- Closes the battery opening in the rear plate of a robot arm's base and carries the battery pack, so that both come out together.
- All positions are from the middle of the opening, which is 34 mm wide and 62 mm high. The plate has M3 threads 35.5 mm above and below it.
- The pack is 31 × 58 × 17 mm and weighs 50 g. It has two M3 threads in its face, 15 mm above and below the middle.
- A connector's locking lever ends 42 mm below the middle.
- Dry, dusty rooms, IP40: no 1 mm wire may get in. Opened with a hex key every few years.
- 400 needed a year.

A flat plate does everything asked here. The pack hangs from its inner face and goes through the opening with it, with 1.5 mm to spare on each side and 2 mm at each end.

I laser-cut it from 2 mm S235 and zinc-plate it. Steel of that thickness stays flat between screws 71 mm apart, so the door lies on the plate without a gasket.

It measures 42 × 80 mm, with 4 mm corners. That laps the opening by 4 mm at the sides and 9 mm at the ends, where the screws need the metal. The lower edge stops 2 mm short of the connector's lever.

All four holes are 3.4 mm and lie on the centre line: the outer pair holds the door, the inner pair the pack. The door is symmetrical, so it fits either way up.

CAD program (OpenSCAD, mm):

```openscad
// Battery door.

$fn = 96;

eps = 0.01;

CLEAR_3 = 3.4;  // clearance hole for an M3 screw

DOOR = [42, 80, 2];
DOOR_R = 4;
DOOR_SCREWS = [[0, -35.5], [0, 35.5]];
BATTERY_SCREWS = [[0, -15], [0, 15]];

// A rectangle with round corners, centred on the origin.
module oblong(width, height, r) {
    offset(r = r)
        square([width - 2 * r, height - 2 * r], center = true);
}

module round_holes(points, d, thick) {
    for (at = points)
        translate([at[0], at[1], -eps])
            cylinder(d = d, h = thick + 2 * eps);
}

difference() {
    linear_extrude(height = DOOR[2])
        oblong(DOOR[0], DOOR[1], DOOR_R);
    round_holes(concat(DOOR_SCREWS, BATTERY_SCREWS), CLEAR_3, DOOR[2]);
}
```
